- Core of a 2 kW laser welding head: holds optics, protective glass, gas and cooling.
- Datum: beam axis and underside; x points forward.
- Lens tube from above: 38 mm, its 56 mm flange at 140 mm, its end at 29 mm, four M4 on a 47 mm circle.
- Gas tube below: three M4 on a 77 mm circle, at 30°, 150° and 270° from x toward the left; takes argon at x = 30.
- Glass drawer from the left: 36 mm wide, 9.5 mm high, resting on the gas tube. Its 30 mm glass carries a seal that stands 10.8 mm high when free and works at 10 mm. Two M4 screws, ±27 mm and 5 mm up, in a face 33 mm out.
- Mounting plate behind: 68 mm disc at x = −36, 46 mm up, four M6 on a 40 mm square.
- M10 × 1 ports: gas, water in and sensor on top; water out on the left.
- Beam 20 mm wide; water at 4 bar.
- 200 a year.

Heat from the optics must reach the water, so one solid piece of 6061-T6 holds the lens tube and the water way together. It is turned from bar, 92 mm across below and 120 mm above, where the ports need room. The rest is milled in five set-ups.

Water comes down one drilled hole and leaves by a cross hole, with 4.5 mm of metal to the lens bore. The gas port stands at x = 36, so that its fitting clears the lens tube's flange, and the gas must move to x = 30 below. Two 8.8 mm holes, drilled from both ends, overlap by 8 mm in height and break into each other sideways, so no slanted drilling is needed.

The drawer's slot is 10 mm high and squeezes the seal by 0.8 mm. Its mouth is 1.5 mm higher and closes along a 10° ramp, so the seal is not sheared off on the way in. Below the lens bore the beam passes a 24 mm hole.

The part in build123d (millimetres):

```python
"""Head body. z runs up the beam from the nozzle's tip, so the underside lies at z = 196; x points forward and y to the left."""

import math
from types import SimpleNamespace as Sizes
from build123d import *

EDGE = 0.5
PITCH = {3: 0.5, 4: 0.7, 5: 0.8, 6: 1, 8: 1.25, 10: 1.5, 12: 1.75}
X, Y, Z, ORIGIN = Vector(1, 0, 0), Vector(0, 1, 0), Vector(0, 0, 1), Vector(0, 0, 0)
DOWN = (Align.CENTER, Align.CENTER, Align.MAX)


def sin(angle):
    return math.sin(math.radians(angle))


def cos(angle):
    return math.cos(math.radians(angle))


def polar(radius, angle, axis=Z):
    """A point round an axis: from x toward y about Z, from x toward z about Y, from y toward z about X."""
    u, v = (Y, Z) if abs(axis.X) > 0.5 else (X, Z) if abs(axis.Y) > 0.5 else (X, Y)
    return u * radius * cos(angle) + v * radius * sin(angle)


def circle_of(centre, axis, diameter, count, start=0):
    return [Vector(centre) + polar(diameter / 2, start + k * 360 / count, axis) for k in range(count)]


def plane(point, out, along=None):
    return Plane(origin=point, z_dir=out, x_dir=along or (X if abs(out.X) < 1e-6 else Z.cross(out)))


def seat(point, out, along=None):
    """The place of a piece whose z points along out."""
    return plane(point, out, along).location


def feature(kind, out, points, d, depth=0, above=0, **more):
    return Sizes(kind=kind, out=out, points=[Vector(p) for p in (points if isinstance(points, list) else [points])], d=d, depth=depth, above=above, **more)


def tapped(out, points, d, depth, pilot=None, pitch=None):
    """A thread of that depth; pilot is the depth of its drilled hole, and equals depth in a through hole."""
    pitch = pitch or PITCH[d]
    return feature("tap", out, points, d, depth, pitch=pitch, pilot=pilot or depth + 3 * pitch, through=pilot == depth)


def bored(out, points, d, depth, core=0, lead=EDGE):
    """A seat with a lead-in, from its mouth; core is what is open before."""
    return feature("bore", out, points, d, depth, core=core, lead=lead)


def faced(out, points, d, above, core=0):
    """A round floor at the points, cleared to the height above."""
    return feature("face", out, points, d, 0, above, core=core)


def pocket(out, points, along, length, width, radius, above):
    """An oblong floor at the points, cleared to the height above."""
    return feature("pocket", out, points, 2 * radius, 0, above, along=along, length=length, width=width)


def machine(*features):
    """Cuts the features into the part that is being built."""
    for f in features:
        with BuildPart(mode=Mode.PRIVATE) as cutter:
            if f.kind in ("pocket", "spigot", "face"):
                with BuildSketch():
                    if f.kind == "spigot":
                        Circle(f.d / 2 + f.width)
                        Circle(f.d / 2, mode=Mode.SUBTRACT)
                    elif f.kind == "face":
                        Circle(f.d / 2)
                    elif f.d < f.width:
                        RectangleRounded(f.length, f.width, f.d / 2)
                    else:
                        SlotOverall(f.length, f.width)
                extrude(amount=f.above)
            elif f.kind == "notch":
                with Locations(*{(side * f.length / 2, 0, 0) for side in (-1, 1)}):
                    Cone(0, f.d, 2 * f.depth)
                if f.length:
                    extrude(outline([(0, -f.depth), (f.d, f.depth), (-f.d, f.depth)], Plane.YZ), f.length / 2, both=True)
            else:
                Cylinder(f.d / 2, f.depth, align=DOWN)
            if f.kind in ("tap", "ream") and not f.through:
                Cylinder((f.d - (f.pitch if f.kind == "tap" else 0.2)) / 2, f.pilot, align=DOWN)
            if f.kind == "bore" and f.lead:
                Cone(f.d / 2, f.d / 2 + f.lead, f.lead, align=DOWN)
        with Locations(*[seat(p, f.out, getattr(f, "along", None)) for p in f.points]):
            add(cutter.part, mode=Mode.SUBTRACT)


def outline(points, on=Plane.XY):
    """A polygon through (u, v), or (u, v, radius) where the corner is rounded."""
    with BuildSketch(on, mode=Mode.PRIVATE) as sketch:
        ordered = points if sum(a[0] * b[1] - b[0] * a[1] for a, b in zip(points, points[1:] + points[:1])) > 0 else points[::-1]
        Polygon(*[p[:2] for p in ordered], align=None)
        for u, v, radius in (p for p in points if len(p) > 2):
            fillet(sketch.vertices().sort_by_distance((u, v, 0))[0], radius)
    return sketch.sketch


def spin(points, centre=ORIGIN, axis=Z, mode=Mode.ADD):
    """Revolves the half section (radius, height) about the axis through centre."""
    radial = plane(centre, axis).x_dir
    revolve(outline(points, Plane(origin=centre, x_dir=radial, z_dir=radial.cross(axis))), Axis(centre, axis), mode=mode)


def turned(outside, inside=None):
    """The two lines of a turned piece, both with z rising."""
    return Sizes(outside=outside, inside=inside or [(0, outside[0][1]), (0, outside[-1][1])])


def turn(shape):
    spin(shape.outside + shape.inside[::-1])


PLUG = 10
PLUG_PITCH = 1


def cuts(*setups):
    return [f for setup in setups for features in setup.values() for f in features]


def turned_piece(shape, *features, keyway=None, flats=None, socket=None):
    """A turned piece with its holes; keyway is (width, reach from the axis), flats and socket are hexagons (across flats, from, to)."""
    with BuildPart() as piece:
        turn(shape)
        if keyway:
            Box(keyway[1], keyway[0], 1000, align=(Align.MIN, Align.CENTER, Align.CENTER), mode=Mode.SUBTRACT)
        for hexagon in filter(None, (flats, socket)):
            with BuildSketch(Plane.XY.offset(hexagon[1])):
                if hexagon is flats:
                    Circle(0.7 * hexagon[0])
                RegularPolygon(hexagon[0] / 2, 6, major_radius=False, mode=Mode.SUBTRACT if hexagon is flats else Mode.ADD)
            extrude(amount=hexagon[2] - hexagon[1], mode=Mode.SUBTRACT)
        machine(*features)
    return piece.part


HEAD_PLATE_D = 68
HEAD_PLATE_HOLES = [Vector(a * 20, b * 20, 0) for a in (-1, 1) for b in (-1, 1)]
BODY_LOW, BODY_TOP, BODY_NECK_R, BODY_R, BODY_BACK, HEAD_MOUNT_Z, DRAWER_FACE = 196, 336, 46, 60, -36, 242, 33
BODY = turned([(BODY_NECK_R - 1, BODY_LOW), (BODY_NECK_R, BODY_LOW + 1), (BODY_NECK_R, 232), (BODY_R, 284), (BODY_R, 322), (51, BODY_TOP)])
LENS_TUBE_D = 38
TOP_CIRCLE = 47
GAS_CIRCLE = 77
DRAWER_W = 44
DRAWER_H = 10
DRAWER_END = -24
BEAM_WAY = 24
RAMP_ANGLE, RAMP_RISE = 10, 1.5  # the roof's mouth stands 0.7 above the free seal, and closes on it as the drawer goes in
GAS_PORT, WATER_IN, SENSOR_PORT = Vector(36, 0, BODY_TOP), Vector(-28, -28, BODY_TOP), Vector(-38, 12, BODY_TOP)  # gas in front of the beam, water and sensor behind it
GAS_WAY = Vector(30, 0, BODY_LOW)
WATER_OUT = Vector(WATER_IN.X, 45, 300)
DRAWER_SCREWS = [Vector(side * 27, DRAWER_FACE, BODY_LOW + DRAWER_H / 2) for side in (-1, 1)]
GAS_SCREWS = circle_of(Z * BODY_LOW, Z, GAS_CIRCLE, 3, 30)
GAS_DEPTH, LENS_BORE_END = 74, 222  # the gas holes from above and below break into each other sideways
BODY_ABOVE = {"lens tube seat": [bored(Z, Z * BODY_TOP, LENS_TUBE_D, BODY_TOP - LENS_BORE_END), tapped(Z, circle_of(Z * BODY_TOP, Z, TOP_CIRCLE, 4, 45), 4, 13)],
              "ports": [tapped(Z, GAS_PORT, PLUG, 10, 14, PLUG_PITCH), faced(Z, GAS_PORT - Z * GAS_DEPTH, 8.8, GAS_DEPTH), tapped(Z, WATER_IN, PLUG, 10, BODY_TOP - WATER_OUT.Z + 6, PLUG_PITCH), tapped(Z, SENSOR_PORT, PLUG, 11, pitch=PLUG_PITCH)]}
BODY_BELOW = {"drawer slot": [pocket(-Z, (0, DRAWER_END + 40, BODY_LOW + DRAWER_H), Y, 80, DRAWER_W, 7, DRAWER_H)], "tube screws": [tapped(-Z, GAS_SCREWS, 4, 10)],
              "drawer face": [pocket(-Z, (0, DRAWER_FACE + 10, BODY_LOW + DRAWER_H + 5), X, 84, 20, 7, DRAWER_H + 5)],
              "beam way": [faced(-Z, Z * (BODY_LOW + DRAWER_H), BEAM_WAY, DRAWER_H), bored(-Z, Z * (BODY_LOW + DRAWER_H), BEAM_WAY, LENS_BORE_END - BODY_LOW - DRAWER_H + 1, lead=1)],
              "gas way": [faced(-Z, GAS_WAY + Z * GAS_DEPTH, 8.8, GAS_DEPTH)]}
BODY_REAR = {"plate seat": [faced(-X, (BODY_BACK, 0, HEAD_MOUNT_Z), HEAD_PLATE_D + 0.2, BODY_R + BODY_BACK)]}
BODY_LEFT = {"water outlet": [faced(Y, WATER_OUT, 24, 14), tapped(Y, WATER_OUT, PLUG, 10, WATER_OUT.Y - WATER_IN.Y, PLUG_PITCH)]}
BODY_RAMP = {"seal ramp": [pocket(polar(1, RAMP_ANGLE - 90, X), (0, DRAWER_FACE, BODY_LOW + DRAWER_H + RAMP_RISE), X, DRAWER_W - 4, 34, 7, RAMP_RISE + 0.5)]}
BODY_ROUND = [tapped(Y, DRAWER_SCREWS, 4, 8), tapped(-X, [(BODY_BACK, p.X, HEAD_MOUNT_Z + p.Y) for p in HEAD_PLATE_HOLES], 6, 14)]

result = turned_piece(BODY, *cuts(BODY_ABOVE, BODY_BELOW, BODY_REAR, BODY_LEFT, BODY_RAMP), *BODY_ROUND)
```
